People lock their front door from inside with this piece, by finger and thumb. It sits on a spindle that ends in a Ø7.96 stub, 9 long, behind a flat shoulder; measure from that shoulder. A Ø3.1 recess, 2.5 deep, lies in the stub at 4.3, pointing straight down when the lock is at rest, and a bought M3 x 6 set screw is to reach into it. At rest the grip should stand upright, so that its position can be read. The door plate has a profile hole, Ø17 round the knob, and may cover the first 5 mm; the lock goes in through it with the knob already on. The whole may project 45 mm. Torque is 1.5 N·m in use and 2.5 N·m at worst. Hands may be wet; the finish should match a nickel lock. Make 200,000 a year.

A solid grip up to 26 mm across is too thick to die cast soundly, so I hot forge it in brass, then turn, bore and tap the neck, polish and nickel plate. The dies part through the grip's plane and close on its two scooped faces.

The neck is Ø16.2 and 7.5 mm long and passes the plate's hole. Its bore is Ø8 x 10, a close fit on the stub with 1 mm to spare at the end. The screw hole lies in the grip's plane, so the grip stands upright when the recess points down. The wall leaves about 3.5 mm of thread, and the screw ends below the surface.

The head is Ø26 and the knob 38 mm long. At 2.5 N·m the fingers press 2500/26 ≈ 96 N each at the edges. R9 scoops thin the grip to 8 mm, and it thickens again by 7° a side towards the end, so that fingers do not slip off.

CAD program (FreeCAD, mm):

```python
"""Knob. The spindle's shoulder is at X = 0 and the knob runs towards -X; -Y points down when the lock is at rest."""

import math

import FreeCAD as App
import Part
from FreeCAD import Vector

NECK_D, NECK_L = 16.2, 7.5
COLLAR_D, COLLAR_FROM, COLLAR_TO = 19, 9.5, 15
HEAD_D, HEAD_FROM, KNOB_L = 26, 17, 38
GRIP_T, SCOOP_R, SCOOP_AT, SCOOP_RISE = 8, 9, 26.5, 7
STEP_BLEND, HEAD_BLEND, SCOOP_BLEND = 0.8, 1.5, 1
KNOB_BORE_D, KNOB_BORE_L = 8, 10
SCREW_D = 3
SCREW_AT = 4.3


def corner_arc(before, corner, after, radius):
    """Start, middle and end of the arc that rounds a corner between two straight lines."""
    back = (before - corner).normalize()
    ahead = (after - corner).normalize()
    inward = (back + ahead).normalize()
    half = back.getAngle(ahead) / 2
    reach = radius / math.tan(half)
    return corner + back * reach, corner + inward * (radius / math.sin(half) - radius), corner + ahead * reach


def knob_form():
    """The knob's outside: a turned form with a scoop for thumb and finger on each side."""
    tip = Vector(-KNOB_L, 0, 0)
    dome = Vector(HEAD_D / 2 - KNOB_L, HEAD_D / 2, 0)
    dome_mid = Vector(dome.x - HEAD_D / 2 * math.sqrt(0.5), HEAD_D / 2 * math.sqrt(0.5), 0)
    points = [
        Vector(0, NECK_D / 2, 0),
        Vector(-NECK_L, NECK_D / 2, 0),
        Vector(-COLLAR_FROM, COLLAR_D / 2, 0),
        Vector(-COLLAR_TO, COLLAR_D / 2, 0),
        Vector(-HEAD_FROM, HEAD_D / 2, 0),
        dome,
    ]
    blends = [STEP_BLEND, STEP_BLEND, STEP_BLEND, HEAD_BLEND]

    outline = [Part.LineSegment(tip, Vector(0, 0, 0)), Part.LineSegment(Vector(0, 0, 0), points[0])]
    start = points[0]
    for before, corner, after, blend in zip(points, points[1:], points[2:], blends):
        arc_start, arc_mid, arc_end = corner_arc(before, corner, after, blend)
        outline += [Part.LineSegment(start, arc_start), Part.Arc(arc_start, arc_mid, arc_end)]
        start = arc_end
    outline += [Part.LineSegment(start, dome), Part.Arc(dome, dome_mid, tip)]
    profile = Part.Face(Part.Wire([curve.toShape() for curve in outline]))
    form = profile.revolve(Vector(0, 0, 0), Vector(1, 0, 0), 360)

    # round end at the origin, open towards the tip of the knob
    low_end, low = Vector(-KNOB_L, -HEAD_D, -SCOOP_R), Vector(0, -HEAD_D, -SCOOP_R)
    high_end, high = Vector(-KNOB_L, -HEAD_D, SCOOP_R), Vector(0, -HEAD_D, SCOOP_R)
    scoop_outline = [
        Part.LineSegment(low_end, low),
        Part.Arc(low, Vector(SCOOP_R, -HEAD_D, 0), high),
        Part.LineSegment(high, high_end),
        Part.LineSegment(high_end, low_end),
    ]
    scoop = Part.Face(Part.Wire([curve.toShape() for curve in scoop_outline])).extrude(Vector(0, 2 * HEAD_D, 0))
    for side in (1, -1):
        scoop.Placement = App.Placement(
            Vector(-SCOOP_AT, 0, side * (GRIP_T / 2 + SCOOP_R)), App.Rotation(Vector(0, 1, 0), side * SCOOP_RISE)
        )
        form = form.cut(scoop)

    # the rims of the scoops are the only edges off the middle plane that run along the knob
    rims = [e for e in form.Edges if abs(e.CenterOfMass.z) > 1 and e.BoundBox.XLength > 0.1]
    return form.makeFillet(SCOOP_BLEND, rims)


form = knob_form()
# seat for the spindle
bore = Part.makeCylinder(KNOB_BORE_D / 2, KNOB_BORE_L, Vector(0, 0, 0), Vector(-1, 0, 0))
screw_hole = Part.makeCylinder(SCREW_D / 2, NECK_D / 2, Vector(-SCREW_AT, -NECK_D / 2, 0), Vector(0, 1, 0))

result = form.cut(bore).cut(screw_hole).removeSplitter()
Part.show(result)
```
